This closes a cleaning robot's base from below, 19 mm above the floor, and shows as a skirt on the rear flanks. Datum: robot centre at floor level, y ahead.

- Frame underside z = 113, M4 threads at (±142, −82), (±46, −80), (±116, 129), (0, 151).
- Passing through: wheels 125 × 35 at x = ±145; casters sweeping 75 mm at (±66, 133), (±93, −114); brush head, x −108 to 120, y 21 to 138.
- Carried: 25 mm motors at (±142, 105), 7 mm boss, two M3 screws 17 apart; M14 sensors at (±30, 175), (±46, −139); magnetic catch at (0, −30), z = 27, two M3 screws at (±12, −23.1).
- Mop tray from the rear: tongue 62 wide, 2.5 thick, at z = 22; face 231 wide. The mop hangs under it and reaches the floor: 44 wide from y = −36 back, 176 wide from y = −153 back.
- Shells above: radius 190. Wall sensor in the left flank, ahead of y = −18, above z = 82.
- Bumper inside: radius 187 about (0, 16), moves back 10.

Shoes kick it. 1,000 yearly.

So many seats in one floor call for a moulding, and ABS takes kicks. The floor and the skirt are 3 mm thick.

Seven hollow towers rise 91 mm to the frame, 21 mm across at the foot and 16 at the head. Their screws go up inside from below and clamp 3 mm of plastic right under the steel.

The front edge follows a radius of 182 about y = 9. With the bumper fully in, about 2 mm remains. A rim 14 mm high stiffens this edge, and similar rims run round the rear casters, where the floor is cut away most.

The mop's tongue runs between two guides with 0.3 mm of play at each side and under lugs with the same play. The floor is open below each lug, so the mould forms them without slides. The lugs have a sloped lead-in to the rear.

The skirt's ends are up to 79 mm high beside the bumper and 40 mm beside the mop tray's face. The mould's halves meet along them and would rub on upright faces. So these ends lean 3° away from their neighbours toward the top, which widens the gaps there by about 4 and 2 mm. Beside the bumper the lean starts just above the floor, whose edge one half forms alone.

The model, in build123d:

```python
"""Under pan. The floor of the base; its side walls show as the skirt."""

import math
from build123d import *

WALL = 3  # outer mouldings
THIN = 2.5  # inner mouldings
RIB = 1.8
DRAFT = 1  # degrees
SHUT_OFF = 3  # lean of an edge along which the halves of a mould meet, degrees
FILLET = 1.2  # inside corners of the mouldings
SEAM = 1  # gap between covers
CLEAR = {2: 2.4, 3: 3.4, 4: 4.5, 5: 5.5, 6: 6.6}  # clearance holes, by thread
BODY_R = 190
SKIRT_Z = 19
STRIP_X, STRIP_TOP = 116, 53  # face of the mop carrier
SKIRT_KNEE, SKIRT_KNEE_Y, SKIRT_RISE = 58, -150, 30  # the skirt's seam starts at this height and climbs at this angle
WINDOW_Y, WINDOW_Z0, WINDOW_Z1 = -18, 82, 151  # wall sensor in the left flank
BUMPER_TOP = 151
CHASSIS_R = 182
CHASSIS_Z = 113
TOWERS = [(-142, -82), (142, -82), (-46, -80), (46, -80), (-116, 129), (116, 129), (0, 151)]
TOWER_FOOT, TOWER_HEAD = 21, 16
PAN_R, PAN_RIM, PAN_AHEAD, PAN_END = 182, 14, 9, -150  # its front half follows the bumper; behind, it ends ahead of the mop
WHEEL_D = 125
WHEEL_W = 35
WHEEL_X = 145
ARM_X = 117
CASTERS = [(-66, 133), (66, 133), (-93, -114), (93, -114)]  # as far out as they can swivel, inside the side brushes and the skirt
CASTER_HOLE = 77
ROLLER_Y = 64
HEAD_OPENINGS = [(122, -33, 33), (55, -46, 0), (92, 0, 52), (60, 0, 76)]  # in the pan: half width, and ends from the roller
SIDE_BRUSHES = [(-142, 105), (142, 105)]
SIDE_MOTOR_TURN = 55
SIDE_MOTOR_D = 25
SIDE_MOTOR_BOSS = 7
SIDE_MOTOR_PITCH = 17
MOP_TONGUE = 31
MOP_BAY = 24
MOP_PLAY = 0.3
MOP_GUIDE_H = 9
MOP_LUGS, LUG_L, LUG_RAMP = (-146, -64), 18, 8
LEAF_END = -36
MOP_BOSS_H = 5
CATCH = (32, 13, 13)
CATCH_Y = -30
CATCH_PITCH = 24
CATCH_PROUD = 0.8
EYE_D = 14
CLIFFS = [(-30, 175), (30, 175), (-46, -139), (46, -139)]
ABOVE = (Align.CENTER, Align.CENTER, Align.MIN)
FAR = 500
SIDES = (-1, 1)
UP = (0, 0, 1)
DOWN = (0, 0, -1)


def tan(degrees):
    return math.tan(math.radians(degrees))


def polar(r, degrees):
    return r * math.cos(math.radians(degrees)), r * math.sin(math.radians(degrees))


def across(y):
    """An upright plane at y, with the product's x and z; it faces -y."""
    return Plane.XZ.offset(-y)


def outline(points, plane=Plane.XZ):
    """A closed outline; a third number rounds that corner."""
    with BuildSketch(plane) as sketch:
        Polygon(*[p[:2] for p in points], align=None)
        for x, y, r in [p for p in points if len(p) == 3]:
            fillet(sketch.vertices().sort_by_distance((x, y, 0))[0], r)
    face = sketch.sketch.face()
    return face if face.normal_at().dot(plane.z_dir) > 0 else -face


def box_outline(x0, x1, y0, y1, r, plane):
    return outline([(x, y, r) if r else (x, y) for x, y in ((x0, y0), (x1, y0), (x1, y1), (x0, y1))], plane)


def boss(plane, d, length, bore=0, draft=DRAFT):
    """A drafted round boss that stands on the plane, d across at its tip; the bore is that wide at its root."""
    with BuildPart(plane) as piece:
        Cone(d / 2 + length * tan(draft), d / 2, length, align=ABOVE)
        if bore:
            Cone(bore / 2, bore / 2 + length * tan(draft / 2), length, align=ABOVE, mode=Mode.SUBTRACT)
    return piece.part


def drum(r):
    return Solid.make_cylinder(r, 2 * FAR, Plane((0, 0, -FAR), x_dir=(1, 0, 0)))


def skirt_seam(lift):
    """All that lies under the seam of the skirt, raised by lift; it falls toward the flanks with the shell's draft."""
    sections, x, far, sill = [], STRIP_X - lift, BODY_R + 40, STRIP_TOP + SEAM
    for y in (-far, 40):
        knee = SKIRT_KNEE + lift + (SKIRT_KNEE_Y - y) * tan(0.7)
        top = knee + (far - STRIP_X) * tan(SKIRT_RISE)
        sections.append(outline([(-far, 0), (far, 0), (far, top), (x, knee), (x, sill), (-x, sill), (-x, knee), (-far, top)], across(y)))
    with BuildPart() as shape:
        loft(sections, ruled=True)
    return shape.part


def skirt_notch():
    """For the wall sensor, in the skirt."""
    return widening(box_outline(-FAR, -CHASSIS_R, WINDOW_Y, BODY_R, 0, Plane.XY.offset(WINDOW_Z0)), WINDOW_Z1 - WINDOW_Z0, SHUT_OFF)


def skirt_r(z):
    return BODY_R - (BUMPER_TOP - 50 - z) * tan(0.6)


PAN_TOP = SKIRT_Z + WALL


def skirt_section(r0, low, floor, top, chamfer=0):
    """The skirt's wall, blended into a floor that lies between low and floor from the radius r0 on."""
    with BuildSketch(Plane.XZ) as section:
        with BuildLine():
            for z, inset, blend, end in ((low, 0, 4.5, top - chamfer), (floor, WALL, 2, top)):
                start, rise = (skirt_r(z) - inset - blend, z), (skirt_r(z + blend) - inset, z + blend)
                Line((r0, z), start)
                Bezier(start, (skirt_r(z) - inset, z), rise)
                Line(rise, (skirt_r(end) - inset, end))
            Line((r0, low), (r0, floor))
            Polyline(*dict.fromkeys([(skirt_r(top - chamfer), top - chamfer), (skirt_r(top) - chamfer, top), (skirt_r(top) - WALL, top)]))
        make_face()
    return section.sketch


SIDE_MOTOR_WAYS = [(*polar(1, -s * SIDE_MOTOR_TURN), 0) for s in SIDES]
SIDE_MOTOR_SCREWS = [(x + k * u * SIDE_MOTOR_PITCH / 2, y + k * v * SIDE_MOTOR_PITCH / 2) for (x, y), (u, v, _) in zip(SIDE_BRUSHES, SIDE_MOTOR_WAYS) for k in SIDES]


def wall_foot(x, side):
    """Corners of a section: the rounded root of a wall whose face stands on the pan's floor at x, and looks to that side."""
    return [(x, PAN_TOP - 1), (x + side * FILLET, PAN_TOP), (x, PAN_TOP, FILLET)]


def pan_rim():
    """It stiffens the pan's front edge, and passes inside the side motors."""
    haunch = [(PAN_R - THIN - 0.8, PAN_TOP), (PAN_R - THIN, PAN_TOP + 0.8)]
    section = [(PAN_R, PAN_TOP), *haunch, (PAN_R - THIN + 0.3, PAN_TOP + PAN_RIM), (PAN_R - 0.3, PAN_TOP + PAN_RIM)]
    bore, top = SIDE_MOTOR_D / 2 + 0.5, PAN_TOP + PAN_RIM
    with BuildPart() as socket:
        revolve(outline([(0, PAN_TOP - 1), *wall_foot(bore + THIN, 1), (bore + THIN - 0.25, top), (0, top)]), Axis.Z)
    with BuildPart() as seat:
        revolve(outline([(0, PAN_TOP), (bore, PAN_TOP, 0.5), (bore + 0.25, top), (0, top)]), Axis.Z)
    with BuildPart() as rim:
        revolve(outline(section, across(PAN_AHEAD)), Axis((0, PAN_AHEAD, 0), UP), 180)
        for s, (x, y) in zip(SIDES, SIDE_BRUSHES):
            extrude(outline([(s * r, *rest) for r, *rest in section], across(PAN_AHEAD)), 3 * PAN_AHEAD)
            add(Pos(x, y) * socket.part & Pos(0, PAN_AHEAD) * drum(PAN_R - 1))
            add(Pos(x, y) * seat.part, mode=Mode.SUBTRACT)
    return rim.part


CARRIER_TOP = PAN_TOP + THIN
CATCH_Z, CATCH_SCREWS = PAN_TOP + MOP_BOSS_H, [(s * CATCH_PITCH / 2, CATCH_Y + (CATCH[1] + CATCH_PROUD) / 2) for s in SIDES]


def lug_sole(y):
    """The underside of a lug over the mop carrier's tongue, from its lead-in at y forward."""
    z = CARRIER_TOP + MOP_PLAY
    return [(y, z + THIN), (y + LUG_RAMP, z), (y + LUG_L, z)]


def lug_windows():
    """The floor is open under each lug."""
    x, low, high = MOP_TONGUE + MOP_PLAY + 0.2, SKIRT_Z - 1, PAN_TOP + MOP_GUIDE_H
    with BuildPart() as windows:
        for y in MOP_LUGS:
            (start, mouth), _, (end, sole) = lug_sole(y)
            extrude(outline([(start - (mouth - low) * tan(SHUT_OFF), low), *lug_sole(y), (end + (sole - low) * tan(SHUT_OFF), low)], Plane.YZ), x + 1, both=True)
        extrude(outline([(-x - 0.25, low), (x + 0.25, low), (x, high), (-x, high)]), FAR, mode=Mode.INTERSECT)
    return windows.part


def mop_guides():
    x = MOP_TONGUE + MOP_PLAY
    with BuildPart() as guides:
        extrude(box_outline(x, x + THIN, PAN_END + 1, LEAF_END, 1, Plane.XY.offset(PAN_TOP)), MOP_GUIDE_H, taper=DRAFT)
        extrude(outline([(x + 1, PAN_TOP), *wall_foot(x + THIN, 1), (x + THIN - THIN * tan(DRAFT), PAN_TOP + THIN)], across(LEAF_END - 1)), LEAF_END - PAN_END - 3)
        for start in MOP_LUGS:
            extrude(outline(lug_sole(start) + [(y, z + THIN) for y, z in lug_sole(start)[::-1]], Plane.YZ.offset(MOP_BAY + 1)), x - MOP_BAY)
        mirror(about=Plane.YZ)
    return guides.part


def caster_rims():
    """Round the rear casters; they tie the skirts and the mop's ledges to the floor."""
    x, y = CASTERS[-1]
    bore, top = x + CASTER_HOLE / 2, PAN_TOP + PAN_RIM
    with BuildPart() as rims:
        revolve(outline([(bore, PAN_TOP), *wall_foot(bore + RIB + 0.5, 1), (bore + RIB + 0.25, top), (bore + 0.15, top)], across(y)), Axis((x, y, 0), UP))
        add(widening(outline([(x + u, y + v) for u, v in ((0, 0), polar(CASTER_HOLE, -125), polar(CASTER_HOLE, -20))], Plane.XY.offset(SKIRT_Z)), WALL + PAN_RIM), mode=Mode.SUBTRACT)
        mirror(about=Plane.YZ)
    return rims.part


def pan_tower():
    """One of the towers that the pan hangs on, and its hollow."""
    foot, head = TOWER_FOOT / 2, TOWER_HEAD / 2
    with BuildPart() as tower:
        revolve(outline([(0, PAN_TOP - 1), *wall_foot(foot, 1), (head, CHASSIS_Z), (0, CHASSIS_Z)]), Axis.Z)
    with BuildPart() as hollow:
        revolve(outline([(0, SKIRT_Z), (foot - THIN, SKIRT_Z), (head - THIN, CHASSIS_Z - WALL, 0.8), (0, CHASSIS_Z - WALL)]), Axis.Z)  # the washer's seat stays flat
    return tower.part, hollow.part


def skirt_ends():
    """What the skirt's ends lose, so that they lean away from the bumper and from the face of the mop carrier."""
    low, high, lean = SKIRT_Z - 1, CHASSIS_Z, tan(SHUT_OFF)
    foot, side = PAN_TOP + 0.5, STRIP_X + SEAM / 2
    with BuildPart() as ends:
        extrude(outline([((foot - low) * lean, low), ((foot - high) * lean, high), (10, high), (10, low)], Plane.YZ.offset(PAN_R + 1)), 10)
        extrude(outline([(side - 10, low), (side, low), (side + (high - low) * lean, high), (side - 10, high)], across(PAN_END + 10)), 20)
        mirror(about=Plane.YZ)
    return ends.part


def widening(section, length, draft=0.7):
    with BuildPart() as shape:
        extrude(section, length, taper=-draft)
    return shape.part


top, x0, x1 = BUMPER_TOP - 45, ARM_X - 6, WHEEL_X + WHEEL_W / 2 + 5
with BuildPart() as pan:
    revolve(skirt_section(PAN_R - 8, SKIRT_Z, PAN_TOP, top), Axis.Z)
    split(bisect_by=across(0))
    add(skirt_seam(-SEAM / 2), mode=Mode.INTERSECT)
    Box(2 * STRIP_X + SEAM, FAR, FAR, mode=Mode.SUBTRACT)  # room for the face of the mop carrier
    add(skirt_notch(), mode=Mode.SUBTRACT)
    with BuildSketch(Plane.XY.offset(SKIRT_Z)):
        with Locations((0, PAN_AHEAD / 2)):
            SlotCenterToCenter(PAN_AHEAD, 2 * PAN_R, rotation=90)
        bay = [(STRIP_X, -BODY_R), (STRIP_X, PAN_END), (MOP_BAY, PAN_END, 3), (MOP_BAY, LEAF_END + 2, 3)]
        add(outline(bay + [(-x, *rest) for x, *rest in bay[::-1]], Plane.XY), mode=Mode.SUBTRACT)
    extrude(amount=WALL)
    add(pan_rim())
    tower, hollow = pan_tower()
    with Locations(*TOWERS):
        add(tower)
        add(hollow, mode=Mode.SUBTRACT)
        Cylinder(CLEAR[4] / 2, FAR, mode=Mode.SUBTRACT)
    with BuildSketch(Plane.XY.offset(SKIRT_Z)):
        add([box_outline(min(s * x0, s * x1), max(s * x0, s * x1), -WHEEL_D / 2 + 2, WHEEL_D / 2 - 2, 5, Plane.XY) for s in (-1, 1)])
        add([box_outline(-x, x, ROLLER_Y + y0, ROLLER_Y + y1, 4, Plane.XY) for x, y0, y1 in HEAD_OPENINGS])
        with Locations(*CASTERS):
            Circle(CASTER_HOLE / 2)
        with Locations(*CLIFFS):
            Circle(EYE_D / 2 + 0.15)
        with Locations(*SIDE_BRUSHES):
            Circle(SIDE_MOTOR_BOSS / 2 + 0.1)
        with Locations(*SIDE_MOTOR_SCREWS):
            Circle(CLEAR[3] / 2)
    extrude(amount=2 * WALL, mode=Mode.SUBTRACT)
    add([caster_rims(), mop_guides()])
    add(lug_windows(), mode=Mode.SUBTRACT)
    add([boss(Plane((x, y, PAN_TOP)), 8, MOP_BOSS_H) for x, y in CATCH_SCREWS])
    add([boss(Plane((x, y, CATCH_Z), z_dir=DOWN), 3.86, CATCH_Z - SKIRT_Z, draft=0.55) for x, y in CATCH_SCREWS], mode=Mode.SUBTRACT)
    add(skirt_ends(), mode=Mode.SUBTRACT)  # last, so that the caster rims are joined to the plain skirt

result = pan.part
```
